- The face to which a palletizing robot's grippers are bolted.
- Datum: the output face of the last reducer, looking down. That output is 152 mm across, with six M10 threads on a 102 mm circle, the first at 15°. A 75 × 2 mm O-ring in its face seals the grease in against this part.
- The reducer's fixed case begins 5 mm above the datum, outside a diameter of 169 mm.
- Tool face: 19 mm below the datum, to ISO 9409-1-125-6-M10: six M10 on a 125 mm circle from 0°, an 80 mm recess, and a 10 mm dowel at 30°.
- A 45 mm cable tube with a 60 × 6 mm collar passes up through the reducer. It is fixed here and turns with the tool.
- Load: 185 kg, tilt up to 1,760 Nm, 3,530 for moments; torque 660 Nm.
- 400 a year, in carton dust.

Two screw circles have to share 19 mm of thickness. The reducer's screws go in from the tool face with their heads sunk 10.5 mm, which leaves 8.5 mm under them. The 15° offset keeps 4.7 mm of steel between a sunk head and the nearest tool thread or the dowel.

At 3,530 Nm, the most loaded screw sees 2 × 3,530 / (6 × 0.051) = 23 kN, about half an M10's preload in grade 12.9.

A 4 mm rim round the edge fits over the 152 mm output and centres the flange. It stays 1 mm short of the fixed case. It makes the flange 164 mm across against the standard's 160, so tools must centre in the recess.

The cable tube is pressed into the middle, with its collar in a recess on the reducer's side. Once the flange is bolted up, the collar is trapped.

C45 is turned, then drilled and tapped. Blackening protects it without adding thickness to the fits.

The part in CadQuery (millimetres):

```python
"""Tool flange. z = 0 is the tool face; the reducer's output face, the brief's datum, is at z = 19."""

import math
import cadquery as cq

FLANGE = (-255, -159)  # from the wrist pivot
J4_CARRIER, J4_Z1 = 76, 58
J4_INNER_CIRCLE = 51
TIGHT = 0.02
WRIST_FACE = -82
J4_FACE = WRIST_FACE - J4_Z1
TOOL_CIRCLE, TOOL_PILOT = 62.5, 80  # ISO 9409-1-125-6-M10
M10, M10_CLEAR, M10_SINK = 10, 11, 18


def polar(radius, angle):
    return radius * math.cos(math.radians(angle)), radius * math.sin(math.radians(angle))


def turned(*profile):
    """A profile of (radius, z) points, revolved about z."""
    return cq.Workplane("XZ").polyline(profile).close().revolve(360, (0, 0), (0, 1))


J4_TUBE = 45
FLANGE_THICKNESS = J4_FACE - FLANGE[1]
TOOL_DOWEL = polar(TOOL_CIRCLE, 30)

t, tube, pilot = FLANGE_THICKNESS, J4_TUBE / 2, TOOL_PILOT / 2
flange = turned(
    (tube, 6), (pilot, 6), (pilot, 0.5), (pilot + 0.5, 0), (81, 0), (82, 1), (82, t + 4),
    (J4_CARRIER + 0.5, t + 4), (J4_CARRIER, t + 3.5), (J4_CARRIER, t),
    (tube + 8, t), (tube + 8, t - 6), (tube, t - 6),
)

# Reducer screws, sunk from the tool face, and the tool's threaded holes
flange = (
    flange.copyWorkplane(cq.Workplane("XY"))
    .polarArray(J4_INNER_CIRCLE, 15, 360, 6).circle(M10_CLEAR / 2).cutBlind(t + 1)
    .polarArray(J4_INNER_CIRCLE, 15, 360, 6).circle(M10_SINK / 2).cutBlind(10.5)
    .polarArray(TOOL_CIRCLE, 0, 360, 6).circle(M10 / 2).cutBlind(t + 8)
)

# Reamed dowel hole with the drill's point
r = (10 - TIGHT) / 2
dowel = turned((0, -3), (r, -3), (r, 11), (0, 11 + 0.6 * r))
flange = flange.cut(dowel.translate((*TOOL_DOWEL, 0)))

result = flange
```
